Job: connect a stepper motor's shaft to a plastic wheel, with no play that a balancing robot would feel, and let the wheel come off while this piece stays on the motor.

Distances are from the motor's flange, outward along the shaft. The shaft is 5 mm in diameter and ends at 15 mm. Its last 11 mm have a flat, 2 mm from the axis. The motor's mounting plate ends at 2.5 mm. The wheel has a hexagon socket, 12.2 mm across flats at its mouth and tapering slightly, from 16.5 to 21.5 mm. Beyond the socket's floor an M4 wheel screw comes in along the axis and reaches 5 mm into your part.

A stalled wheel puts 0.4 N m through the joint. A person leaning on the robot adds 56 N across the shaft, 21 mm from the flange. Make 4,000 a year.

The wheel's socket suggests the stock: 12 mm hexagon brass, C360, which turns and taps cleanly. The piece is 18 mm long, from 3.5 mm off the flange to the socket's floor, so it clears the mounting plate by 1 mm.

The outer 6 mm stay hexagonal and 5 of them enter the socket, so torque passes by shape and the M4 screw only clamps. The other 12 mm are turned to 11.5 mm diameter.

A 5 mm reamed bore, 12 mm deep, takes 11.5 mm of shaft. The remaining length is tapped M4 from the wheel's end, giving about 5 mm of thread.

Two M3 set screws, 3.5 and 8.5 mm from the motor's end, both bear on the flat and take out the play. At 0.4 N m their 2 mm tips share about 400 / 1 = 400 N. The wall there is 3.25 mm thick, about six turns of thread.

The model, in build123d:

```python
"""Coupler. The motor's end is z = 0. Both set screws stand at +x, on the shaft's flat."""

import math
from build123d import *

STANDING = (Align.CENTER, Align.CENTER, Align.MIN)
M3 = 3
M4 = 4
DRILL_POINT = 118
POST_CHAMFER = 0.3
SHAFT_D = 5
SHAFT_FLAT = 2
HEX_AF = 12
COUPLER_L, COUPLER_D, COUPLER_ROUND, COUPLER_CHAMFER = 18, 11.5, 12, 0.5
COUPLER_BORE_L, COUPLER_PILOT, COUPLER_DRILLED = 12, 4.9, 12.5
SET_SCREWS_Z = (3.5, 8.5)


def point_length(diameter):
    """The height of a twist drill's cone."""
    return diameter / 2 / math.tan(math.radians(DRILL_POINT / 2))


def hexagon_bar(across_flats, length, bevel):
    """A length of hexagon bar standing on z = 0, its corners turned off at both ends."""
    corner = across_flats / math.sqrt(3) + 0.05
    with BuildPart() as bar:
        with BuildSketch():
            RegularPolygon(across_flats / 2, 6, major_radius=False)
        extrude(amount=length)
        with BuildSketch(Plane.XZ):
            Polygon((0, 0), (corner - bevel, 0), (corner, bevel), (corner, length - bevel), (corner - bevel, length), (0, length), align=None)
        revolve(axis=Axis.Z, mode=Mode.INTERSECT)
    return bar.part


with BuildPart() as coupler:
    add(hexagon_bar(HEX_AF, COUPLER_L, 2 * COUPLER_CHAMFER))
    with BuildSketch(Plane.XZ):
        Polygon((COUPLER_D / 2 - COUPLER_CHAMFER, 0), (HEX_AF, 0), (HEX_AF, COUPLER_ROUND), (COUPLER_D / 2, COUPLER_ROUND), (COUPLER_D / 2, COUPLER_CHAMFER), align=None)
        Polygon((0, 0), (SHAFT_D / 2 + POST_CHAMFER, 0), (SHAFT_D / 2, POST_CHAMFER), (SHAFT_D / 2, COUPLER_BORE_L), (COUPLER_PILOT / 2, COUPLER_BORE_L), (COUPLER_PILOT / 2, COUPLER_DRILLED),
                (M4 / 2, COUPLER_DRILLED + point_length(COUPLER_PILOT - M4)), (M4 / 2, COUPLER_L), (0, COUPLER_L), align=None)
    revolve(axis=Axis.Z, mode=Mode.SUBTRACT)
    with Locations([Pos(0, 0, z) * Rot(0, 90, 0) for z in SET_SCREWS_Z]):
        with Locations((0, 0, SHAFT_FLAT - 0.1)):
            Cylinder(M3 / 2, COUPLER_D, align=STANDING, mode=Mode.SUBTRACT)

result = coupler.part
```
